One side of a solvent washer is an opening 720 mm wide and 1,170 mm high, which needs a cover that keeps hands from hot and live parts and comes off with a tool for service. Measured from the opening's middle, four tabs 24 mm square with M5 threads stand behind it, 349 mm to each side and 400 mm up and down. About 60 mm inside stands an ultrasonic generator's case, from 45 mm behind the middle to 295 mm in front of it and from 42 mm below to 81 mm above; its fan breathes through a grille with 26 cm² of open area and needs air from the room. The cover is handled by one person, may be scratched and splashed with solvent, and is wanted 20 times a year.

This is a large thin cover with one special place, the air slots beside the generator.

The sheet is 1.2 mm thick and 717 x 1,167 mm, with 1.5 mm of gap all round. It weighs about 8 kg, which one person can hold while setting the screws. Edges folded back 18 mm keep it from flapping. The side folds are broken for 32 mm at each tab, so the 24 mm tabs reach the back of the face. The screw holes are 6 mm, for play round M5.

There are 36 slots of 80 x 8 mm, in three columns of twelve. Together they open 225 cm², over eight times the generator's grille, so they hardly hold the air back. They run up to 60 mm above the case, where warm air rises. A test finger of 12 mm doesn't pass an 8 mm slot.

The panel is laser cut, folded and powder coated. The sheet is 304, so scratches and slot edges don't rust where the paint is thin.

CAD program (FreeCAD, mm):

```python
"""Left side panel, drawn lying down: the origin is the middle of its outer face, x points to the washer's front, y up and z out of the washer. So FRONT and BACK are its lower and upper edges here."""

import FreeCAD as App
import Part
from FreeCAD import Vector
from math import sqrt

LEFT = Vector(-1, 0, 0)
RIGHT = Vector(1, 0, 0)
FRONT = Vector(0, -1, 0)
BACK = Vector(0, 1, 0)
UP = Vector(0, 0, 1)
BOTH = (-1, 1)
DEPTH = 800
RAIL = 40
POST_L = 1170
SIDE_W = DEPTH - 2 * RAIL
PANEL_T = 1.2
PANEL_EDGE = 20
PANEL_GAP = 1.5
TAB = 24
SCREW_INSET = 11
TALL_PANEL_H, TALL_SCREW_Z = POST_L - 2 * PANEL_GAP, (-400, 400)
VENT_L, VENT_W, VENT_PITCH = 80, 8, (92, 14)


def flange(way, reach, depth, t, z0, z1):
    """An edge folded down from a face on z = 0. Its outside lies at reach along way. The inside radius is t."""
    along = way.cross(UP)

    def at(x, z):
        return way * x + UP * z + along * z0

    def bend(radius):
        middle = radius / sqrt(2)
        return Part.Arc(
            at(reach - 2 * t, radius - 2 * t),
            at(reach - 2 * t + middle, middle - 2 * t),
            at(reach - 2 * t + radius, -2 * t),
        ).toShape()

    outside = [
        Part.makeLine(at(reach - 3 * t, 0), at(reach - 2 * t, 0)),
        bend(2 * t),
        Part.makeLine(at(reach, -2 * t), at(reach, -depth)),
    ]
    end = Part.makeLine(at(reach, -depth), at(reach - t, -depth))
    inside = [
        Part.makeLine(at(reach - t, -depth), at(reach - t, -2 * t)),
        bend(t),
        Part.makeLine(at(reach - 2 * t, -t), at(reach - 3 * t, -t)),
    ]
    start = Part.makeLine(at(reach - 3 * t, -t), at(reach - 3 * t, 0))
    section = Part.Wire([*outside, end, *inside, start])
    return Part.Face(section).extrude(along * (z1 - z0))


def vents(middle, columns, rows):
    r = VENT_W / 2
    x = VENT_L / 2 - r
    outline = Part.Wire([
        Part.makeLine(Vector(-x, -r, 0), Vector(x, -r, 0)),
        Part.Arc(Vector(x, -r, 0), Vector(x + r, 0, 0), Vector(x, r, 0)).toShape(),
        Part.makeLine(Vector(x, r, 0), Vector(-x, r, 0)),
        Part.Arc(Vector(-x, r, 0), Vector(-x - r, 0, 0), Vector(-x, -r, 0)).toShape(),
    ])
    slot = Part.Face(outline).extrude(Vector(0, 0, -PANEL_T))
    return [
        slot.translated(Vector(
            middle[0] + (i - (columns - 1) / 2) * VENT_PITCH[0],
            middle[1] + (j - (rows - 1) / 2) * VENT_PITCH[1],
            0,
        ))
        for i in range(columns)
        for j in range(rows)
    ]


def panel_screws(bay, heights):
    return [(side * (bay / 2 - SCREW_INSET), z) for side in BOTH for z in heights]


def screwed_panel(bay, height, heights):
    """Its side folds are left out where the frame's tabs lie behind the face."""
    t, width = PANEL_T, bay - 2 * PANEL_GAP
    span = width / 2 - 2 * t
    rise = height / 2 - 2 * t
    face = Part.makeBox(2 * span, 2 * rise, t, Vector(-span, -rise, -t))
    folds = [flange(way, height / 2, PANEL_EDGE - 2, t, -span, span) for way in (FRONT, BACK)]
    ends = [-rise, *(z + side * (TAB / 2 + 4) for z in heights for side in BOTH), rise]
    for low, high in zip(ends[::2], ends[1::2]):
        folds.append(flange(LEFT, width / 2, PANEL_EDGE - 2, t, low, high))
        folds.append(flange(RIGHT, width / 2, PANEL_EDGE - 2, t, -high, -low))
    sheet = face.multiFuse(folds).removeSplitter()
    holes = [Part.makeCylinder(3, t, Vector(x, y, -t)) for x, y in panel_screws(bay, heights)]
    return sheet.cut(holes)


panel = screwed_panel(SIDE_W, TALL_PANEL_H, TALL_SCREW_Z)
panel = panel.cut(vents((120, 60), 3, 12))  # air for the generator

result = panel
Part.show(result)
```
